- Holds a model aircraft's 3 mm wire leg, turns it 90 degrees and locks it at both ends.
- Datum: pivot centre; y along the pivot, x along the raised wire, z up.
- Seats: 4.8 mm bores from y ±4.1 to ±6.5, with 3.2 mm key holes beyond.
- Drive: a nut 4 mm wide, from z 4.2 to 9.95, with a lug each side, 2.8 mm round and 2.1 over flats above and below. It slides along x at z 6.3, ±7.7, on an M2.5 screw that passes right over the pivot; the swing must finish by ±6.6 and the rest lock it.
- Stops: ledge at z -0.5, x -11.3 to -7.3 (leg up); wall at x -4.05, below z -3.6 (leg down).
- Above: a board at z 10.2. The raised wire must clear a flat at z 1.3.
- Landing, leg down: 30 N up the wire and 1 N m; the wire yields at 4.5 N m and should go first.
- The owner changes wires through the key holes.
- 40,000 a year.

A fork astride the nut does both jobs. Its slot, 3 mm wide, swings the leg, then opens into a square V; at each end one of its flanks lies parallel to the nut's travel. The down lock bears on 3.85 mm², 8 mm from the pivot, so 1 N m is 125 N and 32 MPa. A380 yields at 160 MPa, about 4.9 N m. A sector backs that prong down to the hub; I still estimate its edge starts to yield near 4.2 N m, so it needs a test. A heel backs the other prong and rests on the ledge.

Die casting suits the shape and the volume. The journals are cast on at 4.72 mm with slight draft. The slot and the lock faces have no draft, and the down lock has only 0.03 mm of play, which casting can't hold: they are cast with 0.3 mm to spare and milled to size, located from the journals. The strut bore, 3.05 mm and 8.8 deep, is drilled afterwards, 0.4 mm below the pivot so that the wire clears the flat by 0.2. Both journals are tapped M3 right through, which puts the clamping screws behind the key holes.

CAD program (CadQuery, mm):

```python
"""Trunnion. Both journals are tapped for the set screws, which clamp the strut in the block."""

from math import cos, radians, sin, tan
import cadquery as cq

WIDTH = 32
DRAFT, SKIN_DRAFT = 1, 0.6
WALL = 0.8  # least wall
MOULD_PLAY = 0.1
SIDE_Y = 7.3
AXIS_Z = 14.3
PIVOT_Z = 8
PIVOT_HOLE_D = 4.8
PIVOT_FLOOR_Y = SIDE_Y - WALL
ARM = AXIS_Z - PIVOT_Z
LUG_D = 2.8
LUG_T = 2.1
SLOT_W = LUG_D + 0.2
LOCK_PLAY = 0.03
HALF_STROKE = 7.7
LOCK_FACE = ARM - LUG_T / 2 - LOCK_PLAY
UP_LOCK_PLAY = 0.12  # the up lock's prong lies straight between lug and ledge, so its face has more play
UP_LOCK_FACE = ARM - LUG_T / 2 - UP_LOCK_PLAY
PRONG_REACH, PRONG_T, FORK_GAP, CAM_R, CHEEK_ROOT_R = 8.6, 2.3, 4.3, 0.2, 0.5
HEEL_DROP = 0.5
HEEL_ANGLE = 60
BLOCK_Y, BLOCK_MOUTH, BLOCK_UNDER, HUB_R = 4, 6.5, 4, 3.6
JOURNAL_D, JOURNAL_Y, JOURNAL_CHAMFER, JOURNAL_ROOT_R = PIVOT_HOLE_D - 0.08, PIVOT_FLOOR_Y - 2 * MOULD_PLAY, 0.3, 0.3
STRUT_D, STRUT_DROP, STRUT_DEPTH = 3.05, 0.4, 8.8  # takes 3 mm strut wire, which passes under the flat when raised
STRUT_CHAMFER, DRILL_POINT = 0.35, 118
SET_SCREW_D = 3
SEAM = "XZ"  # its normal points to -y


def nearest(x, y, z=0):
    return cq.selectors.NearestToPointSelector((x, y, z))


def cam_cut():
    """The slot and the two lock faces, square through both cheeks so that the lugs bear on their whole width."""
    flank = SLOT_W / 2 * cos(radians(45))
    up_corner, corner = UP_LOCK_FACE + 2 * flank, LOCK_FACE + 2 * flank  # where the slot opens into the two lock faces
    root, out = (ARM - 0.1) * cos(radians(45)), PRONG_REACH + 1
    return (
        cq.Workplane(SEAM)
        .workplane(offset=-(BLOCK_Y + 1))
        .polyline([
            (-root - flank, root - flank),
            (-up_corner, UP_LOCK_FACE),
            (-out, UP_LOCK_FACE),
            (-out, out),
            (-LOCK_FACE, out),
            (-LOCK_FACE, corner),
            (flank - root, root + flank),
        ])
        .threePointArc((flank - root, root - flank), (-root - flank, root - flank))
        .close()
        .extrude(2 * (BLOCK_Y + 1))
        .edges(nearest(-up_corner, 0, UP_LOCK_FACE) + nearest(-LOCK_FACE, 0, corner))
        .fillet(CAM_R)
    )


def trunnion_blank():
    """Block, fork and journals, before the gap between the cheeks and the holes."""
    back, tip = LOCK_FACE - PRONG_T, LOCK_FACE + 1
    heel_root = (-BLOCK_UNDER * cos(radians(HEEL_ANGLE)), -BLOCK_UNDER * sin(radians(HEEL_ANGLE)))
    outline = (
        cq.Workplane("XY")
        .moveTo(0, -BLOCK_UNDER)
        .lineTo(BLOCK_MOUTH, -BLOCK_UNDER)
        .lineTo(BLOCK_MOUTH, HUB_R)
        # The sector backs the prong that bears the landing load
        .radiusArc((-back, PRONG_REACH), -12)
        # The heel backs the prong that lifts the leg and holds it up
        .lineTo(-tip, PRONG_REACH)
        .lineTo(-PRONG_REACH, tip)
        .lineTo(-PRONG_REACH, -HEEL_DROP)
        .lineTo(0.8 - HALF_STROKE, -HEEL_DROP)
        .lineTo(*heel_root)
        .radiusArc((0, -BLOCK_UNDER), -BLOCK_UNDER)
        .close()
    )
    profile = (
        cq.Sketch()
        .face(outline.val())
        .vertices()
        .filter(lambda v: max(abs(v.X), abs(v.Y)) > PRONG_REACH - 0.01 or v.X > BLOCK_MOUTH - 0.01)
        .fillet(0.4)
        .reset()
    )
    block = cq.Workplane(SEAM).placeSketch(profile).extrude(BLOCK_Y, taper=DRAFT)

    root, end = JOURNAL_D / 2, JOURNAL_D / 2 - (JOURNAL_Y - BLOCK_Y) * tan(radians(SKIN_DRAFT))
    journal = (
        cq.Sketch()
        .polygon([(0, 0), (0, -JOURNAL_Y), (end, -JOURNAL_Y), (root, -BLOCK_Y), (HUB_R, -BLOCK_Y), (HUB_R, 0), (0, 0)])
        .vertices(nearest(root, -BLOCK_Y))
        .fillet(JOURNAL_ROOT_R)
        .reset()
        .vertices(nearest(end, -JOURNAL_Y))
        .chamfer(JOURNAL_CHAMFER)
        .reset()
    )
    journal = cq.Workplane("XY").placeSketch(journal).revolve(360, (0, 0, 0), (0, 1, 0))
    return block.union(journal).mirror(SEAM, union=True).cut(cam_cut())


def fork_gap():
    """The room between the cheeks, for nut and screw; it widens upward, and runs right through between the heels."""
    foot, reach = 0.5, 16
    under, slope = BLOCK_UNDER + 1, tan(radians(DRAFT))
    bottom, top = FORK_GAP / 2 - (foot + under) * slope, FORK_GAP / 2 + (reach - foot) * slope
    hub = (
        cq.Sketch()
        .polygon([
            (-BLOCK_UNDER, HUB_R),
            (-BLOCK_UNDER - (HUB_R + under) * slope, -under),
            (reach, -under),
            (reach, HUB_R),
            (-BLOCK_UNDER, HUB_R),
        ])
        .vertices(nearest(-BLOCK_UNDER, HUB_R))
        .fillet(BLOCK_UNDER)
        .reset()
    )
    hub = cq.Workplane(SEAM).workplane(offset=-BLOCK_Y).placeSketch(hub).extrude(2 * BLOCK_Y)
    return (
        cq.Workplane("YZ")
        .workplane(offset=-reach)
        .polyline([(-bottom, -under), (bottom, -under), (top, reach), (-top, reach)])
        .close()
        .extrude(2 * reach)
        .cut(hub)
        .edges()
        .filter(lambda e: abs(e.Center().x) < reach - 1 and -under + 0.1 < e.Center().z < HUB_R + 0.1 and abs(e.Center().y) > 1)
        .fillet(CHEEK_ROOT_R)
    )


def strut_bore():
    """From the drill's point to its countersunk mouth."""
    r, floor = STRUT_D / 2, BLOCK_MOUTH - STRUT_DEPTH
    point = floor - r / tan(radians(DRILL_POINT / 2))
    outline = [(point, 0), (floor, r), (BLOCK_MOUTH - STRUT_CHAMFER, r), (BLOCK_MOUTH, r + STRUT_CHAMFER), (BLOCK_MOUTH, 0)]
    return (
        cq.Workplane("XY", origin=(0, 0, -STRUT_DROP))
        .polyline(outline)
        .close()
        .revolve(360, (0, 0, 0), (1, 0, 0))
    )


set_screw_hole = cq.Workplane(SEAM).workplane(offset=-WIDTH / 2).circle(SET_SCREW_D / 2).extrude(WIDTH)

result = trunnion_blank().cut(fork_gap()).cut(strut_bore()).cut(set_screw_hole)
```
